We need the seal between the two halves of a mower's electronics housing. It must stop dust and water jets (IP55) for years outdoors and still seal after the housing has been opened for repair.

The lower half has a groove 5.2 mm wide and 3 mm deep; the upper half closes it with a flat face, plastic on plastic. The groove's centreline runs 2.3 mm outside a rounded outline. With x to the right and y forward, the outline's right-hand corners are (133,-122) radius 30, (133,300) radius 40 and (66,365) radius 30; the left half mirrors them. Screws outside the groove are up to 120 mm apart, so the closing force between them is limited. 30,000 a year.

The flat faces meet, so the groove's depth alone sets the squeeze. A round cord of 4 mm in 3 mm is pressed by a quarter. Its section is 12.6 mm² in a groove of 15.6 mm², so a fifth of the space stays free for the rubber to spread into.

A round section touches along a narrow line first and needs little force, which suits screws 120 mm apart. Silicone stays elastic in heat and frost and recovers when the housing is opened.

Cut cord would leave a joint, and that is the likeliest leak. The seal is therefore pressed as one endless ring, already in the groove's shape, so it lies in the corners without being stretched or twisted.

CAD program (CadQuery, mm):

```python
"""Chassis seal."""

import cadquery as cq

PLAN = [(133, -122, 30), (133, 300, 40), (66, 365, 30)]  # right half at the seam: x, y, radius
CORD = 4
CORD_AT = 2.3


def both(half):
    """Places or corners of the right half, and their mirror images."""
    return [*half, *[(-p[0], *p[1:]) for p in half[::-1]]]


def make_chassis_seal():
    outline = cq.Wire.makePolygon([cq.Vector(x, y, 0) for x, y, _ in both(PLAN)], close=True)
    for _, y, radius in PLAN:
        corners = [v for v in outline.Vertices() if abs(v.Y - y) < 1e-4]
        outline = outline.fillet2D(radius, corners)
    path = outline.offset2D(CORD_AT)[0]

    start = cq.Plane(origin=path.positionAt(0), normal=path.tangentAt(0))
    return cq.Workplane(start).circle(CORD / 2).sweep(cq.Workplane(obj=path))


result = make_chassis_seal()
```
